A track roller's outer seal faces mud and stones directly. Something that stands still must cover it while the wheel turns round it.

- The wheel's face has a recess, 66 mm across and 2 mm deep. The seal, 52 mm outside, lies flush with the recess's floor.
- A fixed spacer, 32 mm outside, stands 0.6 mm proud of that floor.
- The axle has an M20 thread here. A washer, 37 mm across, and a nut press the part against the spacer with about 37 kN.
- The part must not touch the wheel, and should leave mud little way in.
- 320 a year are wanted.

A flat ring clamped in the stack does this without any fastening of its own. At 64 mm it covers the seal by 6 mm all round and leaves a 1 mm gap to the recess's wall. The spacer keeps it 0.6 mm off the floor. Mud must therefore turn a corner through two narrow gaps.

I choose 2 mm S355 sheet. It stands only 0.6 mm out of the wheel's face, so stones have little edge to strike, and it is stiff enough over the 16 mm outside the spacer, which backs it when a stone presses inward. The bore of 20.4 mm centres it on the M20 thread closely enough to keep the rim free.

The laser cuts it complete. It is painted, but both faces stay bare where spacer and washer clamp them, because paint would creep and the nut lose its preload.

CAD program (OpenSCAD, mm):

```openscad
// Roller shield. Stands still in the wheel's recess, and keeps mud and stones off the seal.

$fn = 96;

weld_play = 0.4;
shield_d = 64;
shield_t = 2;
roller_thread_d = 20;
outer_d = shield_d;
bore = roller_thread_d + weld_play;
length = shield_t;
eps = 0.01;

module ring() {
    difference() {
        cylinder(d = outer_d, h = length);
        translate([0, 0, -eps])
            cylinder(d = bore, h = length + 2 * eps);
    }
}

ring();
```
